This fitting ends the outer tube of a drone arm and hinges it to the inner half. Datum: tube axis at the joint face; x outward, z up.

- Tube: 50 mm diameter, from x = 8. Motor leads pass through a liner in a 42 mm hole.
- Inner half: flat face 60 mm wide, z = -32 to 32. Below it is a fork 30 mm wide, with its roof at z = -32 back to x = -22.
- Hinge pin: 12 mm, at x = 0, z = -46, in two flanged bushes (14 mm outside, 1 mm flange).
- The arm folds down 100° and must stop there.
- A 6 mm lock pin, 15 mm below the hinge pin in the fork, holds both end positions.
- Latch lever: 18 mm wide, on an 8 mm pin at x = 13, z = 42; its 9 mm spring stands at x = 31, z = 28.
- Lift bends the joint by 1,220 N m, closing the faces.
- Outdoors; 300 a year.

The bending moment sets the material. Between the pin and the top edge of the face, 78 mm apart, it becomes 1,220 / 0.078 = 15.6 kN. I mill the fitting in one piece from 7075-T6. Bare, it would pit outdoors, so I have it anodised, 15 µm thick, with the bonded and pressed bores masked. The layer adds under 0.01 mm to a face, which the running fits allow.

The tube is bonded in a bore 76 mm deep, about 1.5 diameters, and located by two M5 screws at its sides. The sleeve is 62 mm across, cut to 60 mm wide, and sees about 90 MPa. A 22 mm thick head gives the joint its broad face.

The knuckle is 27.8 mm wide. With two 1 mm flanges it has 0.2 mm of play in the fork. Metal of 13 mm radius round the pin leaves 6 mm outside the bushes, but only 4.9 mm towards the lock pin's hole: 15,600 / ((6 + 4.9) x 27.8) = 51 MPa. The pull also bends the knuckle where it joins the head, 14 mm above the pin and 22 mm thick: 15,600 x 14 / (27.8 x 22² / 6) = 97 MPa. 7075-T6 bears that, but a sharp corner behind it, where the back of the head and knuckle meets the sleeve's underside, could start a crack. I give that corner a 3 mm radius.

A heel on the knuckle lands flat under the fork's roof at 100°. Two 6.2 mm holes, 100° apart, take the lock pin. Two ears 18.4 mm apart guide the latch, and a 10 mm pocket keeps its spring in place.

The model, in FreeCAD:

```python
"""Fold socket: 7075-T6, anodised 0.015 mm thick except in the bonded and pressed bores."""

import math
import FreeCAD as App
import Part
from FreeCAD import Vector

SNUG = {5: 5.2, 6: 6.2, 8: 8.2}  # holes in which a screw locates
BOND = 0.15  # play of a socket on a drawn tube
PRESS = 0.02  # a dowel's hole is reamed under size
LEAD = 0.5  # lead-in chamfer
TUBE_D = 50
FOLD_L = 84
FOLD_HEAD_L = 22
FOLD_SCREW_X = 54
FOLD_D, FOLD_W = 62, 60
FOLD_HEAD_H = 32
FOLD_HEAD_R = 6
HEAD_BACK_R = 3  # where the back of the head and knuckle meets the sleeve: lift stretches this corner
FOLD_FLOOR = 8
FOLD_BORE = 42
FOLD_ANGLE = 100
HINGE_Z = -46
HINGE_LUG_R = 13
KNUCKLE_W = 27.8
HEEL_L = 21
SAFETY_D = 6
SAFETY_R = 15
BUSH_D = 14
LATCH_Z = 42
LATCH_PIVOT_X = 13
LATCH_PIN_D = 8
EAR_W, EAR_GAP, EAR_R = 29.6, 18.4, 8
SPRING_X = 31
SPRING_FOOT = 28
SPRING_SEAT = 10
X, Y, Z = Vector(1, 0, 0), Vector(0, 1, 0), Vector(0, 0, 1)


def polar(r, angle):
    return (r * math.cos(math.radians(angle)), r * math.sin(math.radians(angle)))


def tangent(centre, r, point, side):
    """Where a line from point touches a circle."""
    dx, dy = point[0] - centre[0], point[1] - centre[1]
    x, y = polar(r, math.degrees(math.atan2(dy, dx) + side * math.acos(r / math.hypot(dx, dy))))
    return (centre[0] + x, centre[1] + y)


def drilled(point, normal, d, depth):
    return Part.makeCylinder(d / 2, depth, point, normal * -1)


def lead_in(point, normal, d):
    return Part.makeCone(d / 2 + LEAD, d / 2 - LEAD, 2 * LEAD, point, normal * -1)


def bored(point, normal, d, depth):
    return [drilled(point, normal, d, depth), lead_in(point, normal, d)]


SAFETY_HOLES = [(x, HINGE_Z + z) for x, z in (polar(SAFETY_R, -90), polar(SAFETY_R, FOLD_ANGLE - 90))]  # in the knuckle: spread and folded

head = Part.makeBox(FOLD_HEAD_L, FOLD_W, 2 * FOLD_HEAD_H, Vector(0, -FOLD_W / 2, -FOLD_HEAD_H))
head = head.makeFillet(FOLD_HEAD_R, [e for e in head.Edges if e.BoundBox.XLength > FOLD_HEAD_L / 2])

# a round sleeve with flat sides
w, r = FOLD_W / 2, FOLD_D / 2
h = math.sqrt(r**2 - w**2)
sleeve = Part.Face(Part.Wire([
    Part.makeLine(Vector(0, w, -h), Vector(0, w, h)),
    Part.Arc(Vector(0, w, h), Vector(0, 0, r), Vector(0, -w, h)).toShape(),
    Part.makeLine(Vector(0, -w, h), Vector(0, -w, -h)),
    Part.Arc(Vector(0, -w, -h), Vector(0, 0, -r), Vector(0, w, -h)).toShape(),
])).extrude(X * FOLD_L)

# ears for the latch
x1, x2, y = LATCH_PIVOT_X - EAR_R, LATCH_PIVOT_X + EAR_R, -EAR_W / 2
outline = Part.makePolygon([Vector(x2, y, LATCH_Z), Vector(x2, y, FOLD_HEAD_H), Vector(x1, y, FOLD_HEAD_H), Vector(x1, y, LATCH_Z)])
top = Part.Arc(Vector(x1, y, LATCH_Z), Vector(LATCH_PIVOT_X, y, LATCH_Z + EAR_R), Vector(x2, y, LATCH_Z))
ears = Part.Face(Part.Wire(outline.Edges + [top.toShape()])).extrude(Y * EAR_W)
ears = ears.cut(Part.makeBox(2 * FOLD_L, EAR_GAP, FOLD_L, Vector(-FOLD_L, -EAR_GAP / 2, FOLD_HEAD_H)))

pin, back, front = (0, HINGE_Z), (FOLD_HEAD_L, -FOLD_HEAD_H), (0, -FOLD_HEAD_H)
# the heel lands under the roof of the inner half's fork when the arm is folded
heel = []
for x in (2, HEEL_L):
    v = App.Rotation(Z, FOLD_ANGLE).multVec(Vector(-x, -FOLD_HEAD_H - HINGE_Z, 0))
    heel.append((v.x, HINGE_Z + v.y))


def on_side(point):
    """A point of the knuckle's profile, on its -y side."""
    return Vector(point[0], -KNUCKLE_W / 2, point[1])


def around_pin(radius, angle):
    x, z = polar(radius, angle)
    return (x, HINGE_Z + z)


lug_end = tangent(pin, HINGE_LUG_R, heel[0], -1)
heel_end = tangent(pin, FOLD_HEAD_L, heel[1], 1)
lug_top = HINGE_Z + HINGE_LUG_R
flat_end = (-3, HINGE_Z + math.sqrt(HINGE_LUG_R**2 - 3**2))
under = Part.makePolygon([on_side(q) for q in (lug_end, heel[0], heel[1], heel_end)])
rear = Part.Arc(on_side(heel_end), on_side(around_pin(FOLD_HEAD_L, -45)), on_side((FOLD_HEAD_L, HINGE_Z)))
upper = Part.makePolygon([on_side(q) for q in (
    (FOLD_HEAD_L, HINGE_Z), back, front,
    (0, lug_top), (-3, lug_top), flat_end,  # a flat where the cutter runs out
)])
lug = Part.Arc(on_side(flat_end), on_side(around_pin(HINGE_LUG_R, 135)), on_side(lug_end))
knuckle = Part.Face(Part.Wire(under.Edges + [rear.toShape()] + upper.Edges + [lug.toShape()])).extrude(Y * KNUCKLE_W)

p = head.multiFuse([sleeve, ears, knuckle]).removeSplitter()
p = p.makeFillet(HEAD_BACK_R, [
    e for e in p.Edges
    if isinstance(e.Curve, Part.Circle)
    and abs(e.Curve.Radius - FOLD_D / 2) < 0.01
    and abs(e.CenterOfMass.x - FOLD_HEAD_L) < 0.01
    and e.CenterOfMass.z < 0
])

holes = bored(Vector(FOLD_L, 0, 0), X, TUBE_D + BOND, FOLD_L - FOLD_FLOOR)
holes += bored(Vector(0, 0, 0), X * -1, FOLD_BORE, FOLD_L)
holes.append(drilled(Vector(FOLD_SCREW_X, FOLD_W / 2, 0), Y, 5, FOLD_W))
holes.append(drilled(Vector(LATCH_PIVOT_X, EAR_W / 2, LATCH_Z), Y, LATCH_PIN_D - PRESS, EAR_W))
for x, z in SAFETY_HOLES:
    holes.append(drilled(Vector(x, KNUCKLE_W / 2, z), Y, SNUG[SAFETY_D], KNUCKLE_W))
holes += bored(Vector(0, KNUCKLE_W / 2, HINGE_Z), Y, BUSH_D, KNUCKLE_W)
holes.append(lead_in(Vector(0, -KNUCKLE_W / 2, HINGE_Z), Y * -1, BUSH_D))
holes.append(Part.makeCylinder(SPRING_SEAT / 2, 5, Vector(SPRING_X, 0, SPRING_FOOT)))
for hole in holes:
    p = p.cut(hole)

result = p.removeSplitter()
Part.show(result)
```
